- The end plate of a robot arm: tools bolt to its front, and it closes the housing behind.
- Front, to ISO 9409-1-50-4-M6: M6 threads on a 50 mm circle, a 6 H7 pin hole on the same circle, a 31.5 H7 recess, a 63 h8 pilot. Datum: this tool face.
- Housing: its end face lies 14 mm behind the datum, 87 mm outside, 70 mm bore. Eight M3 threads, 6.5 mm deep, on a 78 mm circle, the first 22.5° from the pin. A 70 × 1.5 mm O-ring lies in the bore's mouth, which is widened to 72.3 mm over a length of 2.2 mm.
- Inside the housing, cables bend up to 4 mm past its end face, within 40 mm across.
- Load: 10 kg, and up to 70 N m in bending or twist. Tools are changed often.
- IP67. Yearly need: 2,000.

Frequent tool changes wear threads and pilots, so I choose 7075-T6, turned, then drilled and black anodised with the fits masked.

The 63 mm pilot stands 8 mm high, and the recess is 6 mm deep. Seven M6 threads and the pin hole share the 50 mm circle at 45°. The threads are 8 mm deep and their drill holes 11. The plate is 13 mm thick there. A common drill's point would run 1.5 mm deeper and leave only 0.5 mm, so these holes are finished with a flat-bottomed drill: 2 mm stays closed and no water passes along a thread.

A 6 mm rim outside the pilot takes eight M3, their heads sunk 0.4 mm below it. At 2 kN each they hold 8 × 2 × 0.15 × 39 = 94 N m of twist, against 70. Bending adds at most 2 × 70,000 / (8 × 39) = 450 N to one screw.

At the back, a 4 mm spigot centres the flange in the 70 mm bore and closes the O-ring's room. Its chamfered end leads it through the ring. A 41 mm hollow, 4.5 mm deep from the housing's face, clears the cables and leaves a 3.5 mm web under the recess.

The part in CadQuery (millimetres):

```python
"""Tool flange. ISO 9409-1-50-4-M6. The tool face lies at z = 92 and looks to +Z, the housing's end face lies at z = 78, and the pin hole is on +X."""

import cadquery as cq

FLANGE_L = 160
LEDGE_J6 = 68
SEAL_LEAD = 0.7
EDGE = 0.4
SLIP = 0.04
TOOL_R, TOOL_ROOM_R, FLANGE_SCREW_R = 43.5, 35, 39
FACE_Z = FLANGE_L - LEDGE_J6
TOOL_TOP = FACE_Z - 14
FLANGE_STEP = FACE_Z - 8
FLANGE_BEVEL = 1.2
LEAD_ROOM_R, LEAD_ROOM_H = 20.5, 4.5  # in the back of the flange, for the leads' bends over their plugs
ISO_PILOT_R, ISO_RECESS_R, ISO_CIRCLE_R = 31.5, 15.75, 25  # ISO 9409-1-50-4-M6, with three more threads

PITCH = {3: 0.5, 4: 0.7, 5: 0.8, 6: 1, 8: 1.25, 10: 0.75, 16: 1, 25: 1.5}
CLEAR = {3: 3.4, 4: 4.5, 5: 5.5, 6: 6.6, 8: 9}

# The section of the turned piece, its edges broken: radius, z
FLANGE_SECTION = [
    # outside, rising
    (TOOL_ROOM_R - SLIP - EDGE, TOOL_TOP - 4),
    (TOOL_ROOM_R - SLIP, TOOL_TOP - 4 + SEAL_LEAD),
    (TOOL_ROOM_R - SLIP, TOOL_TOP),
    (TOOL_R - EDGE, TOOL_TOP),
    (TOOL_R, TOOL_TOP + EDGE),
    (TOOL_R, FLANGE_STEP - FLANGE_BEVEL),
    (TOOL_R - FLANGE_BEVEL, FLANGE_STEP),
    (ISO_PILOT_R, FLANGE_STEP),
    (ISO_PILOT_R, FACE_Z - EDGE),
    (ISO_PILOT_R - EDGE, FACE_Z),
    # inside, falling
    (ISO_RECESS_R + EDGE, FACE_Z),
    (ISO_RECESS_R, FACE_Z - EDGE),
    (ISO_RECESS_R, FACE_Z - 6),
    (0, FACE_Z - 6),
    (0, TOOL_TOP + LEAD_ROOM_H),
    (LEAD_ROOM_R, TOOL_TOP + LEAD_ROOM_H),
    (LEAD_ROOM_R, TOOL_TOP + 1 + EDGE),
    (LEAD_ROOM_R + EDGE, TOOL_TOP + 1),
    (TOOL_ROOM_R - 2, TOOL_TOP + 1),
    (TOOL_ROOM_R - 2, TOOL_TOP - 4 + EDGE),
    (TOOL_ROOM_R - 2 + EDGE, TOOL_TOP - 4),
]

step = cq.Workplane("XY", origin=(0, 0, FLANGE_STEP))
face = cq.Workplane("XY", origin=(0, 0, FACE_Z))

part = cq.Workplane("XZ").polyline(FLANGE_SECTION).close().revolve(360, (0, 0, 0), (0, 1, 0))

# Flange screws, which straddle the X axis
part = (
    part.copyWorkplane(step)
    .polarArray(FLANGE_SCREW_R, 180 / 8, 360, 8)
    .cboreHole(CLEAR[3], 6, 3.4)
)

# Tool threads; a blind thread is drilled 3 pitches deeper
part = (
    part.copyWorkplane(face)
    .polarArray(ISO_CIRCLE_R, 45, 270, 7)
    .cboreHole(6 - PITCH[6], 6, 8, 8 + 3 * PITCH[6])
)

# Pin hole
part = part.copyWorkplane(face).pushPoints([(ISO_CIRCLE_R, 0)]).hole(6, 7)

result = part
```
